An aluminium motor flange needs a separate centre that carries the front bearing and the oil seal and centres the motor in its gearbox.

All positions are from the mounting face, rearward positive.
- Gearbox: bore 110 H7, 20 mm deep, then a clear 75 mm hole. No oil may pass this joint.
- Flange: bore 104 mm ±0.018 from 0 to 10 mm, with a wider ledge behind.
- Ball bearing 6208, 80 mm outside, from −8 to 10 mm. Its seat must hold size up to 130 °C under 6.2 kN radially.
- A ring behind the bearing is held by four M5 screws on a 93 mm circle, at 45 degrees, and must press on bearing and ledge.
- Shaft seal 30 x 55 x 7, ahead of the bearing and pressed in from the front.
- A circlip, 52 mm across when opened, must pass to the bearing from the front.
- Yearly number: 4,000.

C45 grows with the bearing, where aluminium would open the 80 mm seat by about 0.09 mm at 130 °C. The piece starts as a forged ring and is turned from both sides.

Its rear part is 104.15 mm, shrunk into the flange. The loosest pair has 0.115 mm, and the flange outgrows it by about 0.114 mm at 130 °C, so the joint just stays tight. A shoulder at the mounting face stops it. Shrinking closes the bearing seat, which is therefore bored to H7 afterwards, in the flange.

The pilot is 110 h7 and 18 mm long. Its groove is 2.8 mm deep for a 3.5 mm O-ring, a squeeze of 20 %. A 66 mm boss lengthens the seal's seat. Between seal and bearing stands a wall with a 53 mm hole, which lets the circlip through. The rear face ends at 9.9 mm, 0.1 mm short of bearing and ledge, so that the ring presses on both.

The model, in CadQuery:

```python
"""Bearing insert."""

import math
import cadquery as cq

BOSS_Z = -22
PILOT_Z = -18
PITCH = {3: 0.5, 4: 0.7, 5: 0.8, 6: 1, 8: 1.25, 10: 1.5, 12: 1.75}
LEAD_IN = 0.5
EDGE_BREAK = 0.3
INSERT_FIT = 0.15  # shrunk into the flange at 200 C; the loosest pair stays tight, and so shut to water, up to 130 C
PILOT_D = 110  # h7, the gearbox's register
PILOT_CHAMFER = 1
PILOT_GROOVE_Z = -9.5
PILOT_GROOVE_W = 4.8
PILOT_GROOVE_DEPTH = 2.8
BOSS_D = 66
INSERT_D = 104
INSERT_END = 10
SEAL_OD = 55
SEAL_SEAT_Z = -14.5
SEAL_WALL_D, SEAL_WALL_Z = 53, -12  # the bearing's press sleeve and its opened circlip pass here
FRONT_BEARING = (40, 80, 18)  # 6208: bore, outside, width
FRONT_BEARING_Z = INSERT_END - FRONT_BEARING[2]
RETAINER_ID = 72
RETAINER_PCD = 93
RETAINER_TAP = 11
RETAINER_NIP = 0.1  # the insert ends so much short, and the retainer bears on bearing and flange


def lean(depth, angle):
    return depth * math.tan(math.radians(angle))


def drill_depth(size, thread):
    return thread + 2 * PITCH[size]


def tapped_hole(size, thread):
    """A blind thread with its core hole and drill point, from z = 0 toward -z."""
    core, deep = (size - PITCH[size]) / 2, drill_depth(size, thread)
    return (
        cq.Workplane("XZ")
        .polyline([(0, 0), (size / 2, 0), (size / 2, -thread), (core, -thread), (core, -deep), (0, -deep - lean(core, 20))])
        .close()
        .revolve(360, (0, 0, 0), (0, 1, 0))
    )


INSERT_FRONT = [(BOSS_D / 2 - LEAD_IN, BOSS_Z), (BOSS_D / 2, BOSS_Z + LEAD_IN), (BOSS_D / 2, PILOT_Z), (PILOT_D / 2 - PILOT_CHAMFER, PILOT_Z), (PILOT_D / 2, PILOT_Z + PILOT_CHAMFER), (PILOT_D / 2, -EDGE_BREAK)]
INSERT_FACE = INSERT_END - RETAINER_NIP
INSERT_BACK = [(PILOT_D / 2 - EDGE_BREAK, 0), ((INSERT_D + INSERT_FIT) / 2, 0), ((INSERT_D + INSERT_FIT) / 2, INSERT_FACE - 2 * LEAD_IN), (INSERT_D / 2 - LEAD_IN, INSERT_FACE)]
INSERT_BEARING_SEAT = [(FRONT_BEARING[1] / 2 + LEAD_IN, INSERT_FACE), (FRONT_BEARING[1] / 2, INSERT_FACE - LEAD_IN), (FRONT_BEARING[1] / 2, FRONT_BEARING_Z), (RETAINER_ID / 2, FRONT_BEARING_Z), (RETAINER_ID / 2, SEAL_WALL_Z), (SEAL_WALL_D / 2, SEAL_WALL_Z)]
INSERT_SEAL_SEAT = [(SEAL_WALL_D / 2, SEAL_SEAT_Z), (SEAL_OD / 2, SEAL_SEAT_Z), (SEAL_OD / 2, BOSS_Z + 3 * LEAD_IN), (SEAL_OD / 2 + LEAD_IN, BOSS_Z)]

body = (
    cq.Workplane("XZ")
    .polyline([*INSERT_FRONT, *INSERT_BACK, *INSERT_BEARING_SEAT, *INSERT_SEAL_SEAT])
    .close()
    .revolve(360, (0, 0, 0), (0, 1, 0))
)

groove = (
    cq.Workplane("XZ")
    .moveTo(PILOT_D / 2, PILOT_GROOVE_Z)
    .rect(2 * PILOT_GROOVE_DEPTH, PILOT_GROOVE_W)
    .revolve(360, (0, 0, 0), (0, 1, 0))
)
body = (
    body.cut(groove)
    .edges("%CIRCLE")
    .filter(lambda e: e.radius() > PILOT_D / 2 - 0.01 and abs(e.Center().z - PILOT_GROOVE_Z) < PILOT_GROOVE_W)
    .chamfer(EDGE_BREAK)
)

retainer_hole = tapped_hole(5, RETAINER_TAP).val()
retainer_holes = (
    cq.Workplane("XY", origin=(0, 0, INSERT_FACE))
    .polarArray(RETAINER_PCD / 2, 45, 360, 4)
    .eachpoint(lambda loc: retainer_hole.moved(loc), True)
)

result = body.cut(retainer_holes)
```
